Design the front housing of a robot joint drive. It holds the output bearing and gear ring, and bolts the drive to the arm. Datum: front face of the bearing, z forward.

- Bearing: 51 mm outside, from z = -5 to 0; only its outer ring, beyond 47 mm diameter, may be touched.
- Gear ring: 51 mm, behind a 0.3 mm shim, to z = -16. Two half-round ribs of 6.56 mm diameter, centred at y = ±24.5, stop it turning.
- Rotating hub: 44 mm, passing forward.
- Motor carrier: 64.96 mm flange from z = -16 to -19, shared equally with the 68 mm square barrel behind.
- Arm wall: face at z = 1.5, pilot bore 52 mm, M3 screws on a 50 mm square reaching z = -5.5.
- Tie screws: M3 from behind on the same square, reaching z = -11.
- A 5 mm stop pin, pressed 4.5 mm deep, at x = 30 or -30 depending on the joint.

Peak torque is 36 N m. Grease must stay in. We make 400 a year.

Gears and bearing only run true if their seats share one axis. The 51 mm seat for bearing and gear ring and the 65 mm recess for the motor carrier are therefore bored in one set-up from the rear.

The block is 68 mm square, like the barrel, and 19 mm long. The four M3 threads run right through: tie screws enter from behind and arm screws from the front, with 5.5 mm between their ends. One set of holes serves both joints.

Two grooves in the seat hold the gear ring's ribs. At 36 N m each carries 36,000 / 49 = 735 N, about 30 MPa on its flank.

In front, a lip holds the bearing's outer ring and is relieved inside 47 mm. It leaves 0.2 mm round the hub, filled with grease as a seal. A 1.5 mm spigot centres the drive in the arm. Pin holes on both sides let one part suit every joint.

6061-T6 is easily milled and leads motor heat to the arm.

CAD program (FreeCAD, mm):

```python
"""Large front housing."""

import math
import FreeCAD as App
import Part
from FreeCAD import Vector

SLIP = 0.02
PRESS = 0.02
PILOT_PLAY = 0.04
LEAD_IN = 0.3
FACE_Z = 1.5
PILOT_D = 52
PILOT_H = 1.5
MOUNT_WALL = 6
ROLLER_W = 5
SEAL_GAP = 0.2
RING_RELIEF = 0.5
RIB_D = 6.6

side, corner = 68, 20
tie_pitch, tie = 50, 3
roller_od = 51
hub_d = 44
gear_z = -16
flange_t, flange_d = 3, 65
stop_d, stop_in, stop_r, stop_sides = 5, 4.5, 30, (-1, 1)


def square(pitch):
    return [(x * pitch / 2, y * pitch / 2) for x, y in ((1, 1), (-1, 1), (-1, -1), (1, -1))]


def polar(r, angle):
    return r * math.cos(math.radians(angle)), r * math.sin(math.radians(angle))


def bolt_circle(d, count, start=0):
    return [polar(d / 2, start + 360 * k / count) for k in range(count)]


split_z = gear_z - flange_t / 2
seat_d = roller_od + SLIP
ties = square(tie_pitch)
ribs = bolt_circle(roller_od - 2, 2, 90)
stop = [(s * stop_r, 0) for s in stop_sides]


def boss(d, z0, z1, at=((0, 0),)):
    return [Part.makeCylinder(d / 2, z1 - z0, Vector(x, y, z0)) for x, y in at]


def seat(d, mouth, floor):
    """A bore with a lead-in at its mouth."""
    edge = mouth + LEAD_IN
    lead = Part.makeCone(d / 2 + LEAD_IN, d / 2, LEAD_IN, Vector(0, 0, mouth))
    tool = lead.fuse(boss(d, edge, floor)[0])
    # the seam lies on +Y, where the rib pocket interrupts the lead-in
    return tool.rotated(Vector(0, 0, 0), Vector(0, 0, 1), 90)


def spigot(d, root, end):
    """A boss with a lead-in at its end."""
    edge = end - LEAD_IN
    lead = Part.makeCone(d / 2, d / 2 - LEAD_IN, LEAD_IN, Vector(0, 0, edge))
    return boss(d, root, edge)[0].fuse(lead)


def rounded_box(w, h, r, z0, z1):
    box = Part.makeBox(w, h, z1 - z0, Vector(-w / 2, -h / 2, z0))
    upright = [e for e in box.Edges if e.BoundBox.ZLength > (z1 - z0) / 2]
    return box.makeFillet(r, upright)


body = rounded_box(side, side, corner, split_z, FACE_Z)
body = body.fuse(spigot(PILOT_D - PILOT_PLAY, FACE_Z, FACE_Z + PILOT_H)).removeSplitter()
body = body.cut(boss(tie, split_z, FACE_Z, ties))
body = body.cut(boss(hub_d + 2 * SEAL_GAP, 0, FACE_Z + PILOT_H))  # grease-filled gap seal round the hub
body = body.cut(boss(roller_od - 4, 0, RING_RELIEF))
body = body.cut(seat(flange_d, split_z, gear_z))
body = body.cut(seat(seat_d, gear_z, 0))
body = body.cut(boss(RIB_D, gear_z, -ROLLER_W, ribs))
body = body.cut(boss(stop_d - PRESS, FACE_Z - stop_in - 1, FACE_Z, stop))

result = body
Part.show(result)
```
